A 200 W motor inside a robot's elbow turns the forearm through a toothed belt. This part carries the motor and lets the belt be tensioned. Datum: the forearm's axis; heights count from it toward the housing's open side.
- Motor: 60 mm square flange, 50 mm pilot, four M4 screws on a 70 mm circle, 1.2 kg. Its shaft is parallel to the datum axis, nominally 60.3 mm above it.
- The belt's middle runs 14 mm in front of the part. It pulls the motor toward the datum axis with about 90 N at rest.
- Housing: a flat rim 66 mm high on both sides of an opening 86 mm wide. It can be tapped 51 mm either side of the middle.
- Cables pass within 25 mm of the axis.
- A cover leaves 98 mm of height.
- Tension must be set finely and stay set.
- 400 a year.

The belt pulls the motor down toward the housing, so I let the part hang from the rim on two ears. The pull then presses the ears onto their seats, and shims under them set the shaft distance. A nominal 0.8 mm pack allows steps of 0.05 mm either way, and unlike a slot it can't slip.

It is milled from aluminium plate 10 mm thick. The body is 66 mm wide and drops through the opening. Its lower edge is 28 mm above the axis, clear of the cables, and its top is at 93 mm under the cover. The ears reach 56 mm out, are 12 mm thick and take one M4 screw each.

The belt runs about 19 mm ahead of the screws. The shims are 8 mm across, so their front edge lies 4 mm ahead of the screws, and the belt tips the plate over it with 90 × 0.015 = 1.35 N m. To hold that on a lever of 4 mm takes about 340 N, shared by two M4 screws. A 50 H7 bore centres the motor, and four threads take its screws.

The part in FreeCAD (millimetres):

```python
"""J4 motor plate. x is the height above the forearm's axis, y runs across, and z runs forward along the shaft from the motor's seat."""

import math
import FreeCAD as App
import Part
from FreeCAD import Vector

X = Vector(1, 0, 0)
LEAD_IN = 0.5
CLEARANCE = {3: 3.4, 4: 4.5, 5: 5.5, 6: 6.6, 8: 9, 10: 11, 16: 18}


def circle_of(n, pcd, start=0, centre=(0, 0)):
    turns = [math.radians(start + 360 * k / n) for k in range(n)]
    return [(centre[0] + pcd / 2 * math.cos(a), centre[1] + pcd / 2 * math.sin(a)) for a in turns]


ROLL_MOTOR_PILOT_D = 50
ROLL_MOTOR_PCD = 70
ROLL_MOTOR_SCREW = 4
BELT_PITCH = 3
J4_BELT = (30, 45, 78)


def pitch_radius(teeth):
    return teeth * BELT_PITCH / (2 * math.pi)


def belt_centres(belt):
    r1, r2, centres = pitch_radius(belt[0]), pitch_radius(belt[1]), belt[2]
    for _ in range(20):
        a = math.asin((r1 - r2) / centres)
        centres = (belt[2] * BELT_PITCH - r1 * (math.pi + 2 * a) - r2 * (math.pi - 2 * a)) / (2 * math.cos(a))
    return centres


LID_RIM = 66
J4_PLATE_T = 10
J4_EARS = (-51, 51)

J4_CENTRES, SHIM = belt_centres(J4_BELT), 0.8  # a pack of shims under each ear sets the belt's tension in steps of 0.05
J4_EAR_Y = (LID_RIM + SHIM, LID_RIM + SHIM + 12)

# corners (x, y), or (x, y, radius) where the corner is rounded
J4_PLATE_HALF = [(28, 33, 3), (J4_EAR_Y[0], 33, 7), (J4_EAR_Y[0], 56), (J4_EAR_Y[1], 56), (J4_EAR_Y[1], 33, 7), (93, 33, 3)]
J4_PLATE_OUTLINE = J4_PLATE_HALF + [(x, -y, *r) for x, y, *r in J4_PLATE_HALF[::-1]]

points = [Vector(p[0], p[1], 0) for p in J4_PLATE_OUTLINE]
plate = Part.Face(Part.makePolygon(points + points[:1])).extrude(Vector(0, 0, J4_PLATE_T))
for radius in (3, 7):
    middles = [Vector(p[0], p[1], J4_PLATE_T / 2) for p in J4_PLATE_OUTLINE if p[2:] == (radius,)]
    edges = [e for e in plate.Edges if any(e.CenterOfMass.distanceToPoint(m) < 1e-3 for m in middles)]
    plate = plate.makeFillet(radius, edges)

# the motor's pilot: an H7 bore with a lead-in
pilot_r = ROLL_MOTOR_PILOT_D / 2
centre = Vector(J4_CENTRES, 0, 0)
plate = plate.cut(Part.makeCylinder(pilot_r, J4_PLATE_T, centre))
plate = plate.cut(Part.makeCone(pilot_r + LEAD_IN, pilot_r, LEAD_IN, centre))

# the motor's threads
threads = [Part.makeCylinder(ROLL_MOTOR_SCREW / 2, J4_PLATE_T, Vector(x, y, 0))
           for x, y in circle_of(4, ROLL_MOTOR_PCD, 45, (J4_CENTRES, 0))]

# clearance holes through the ears
ears = [Part.makeCylinder(CLEARANCE[4] / 2, J4_EAR_Y[1] - J4_EAR_Y[0], Vector(J4_EAR_Y[0], y, J4_PLATE_T / 2), X)
        for y in J4_EARS]

result = plate.cut(threads + ears)
Part.show(result)
```
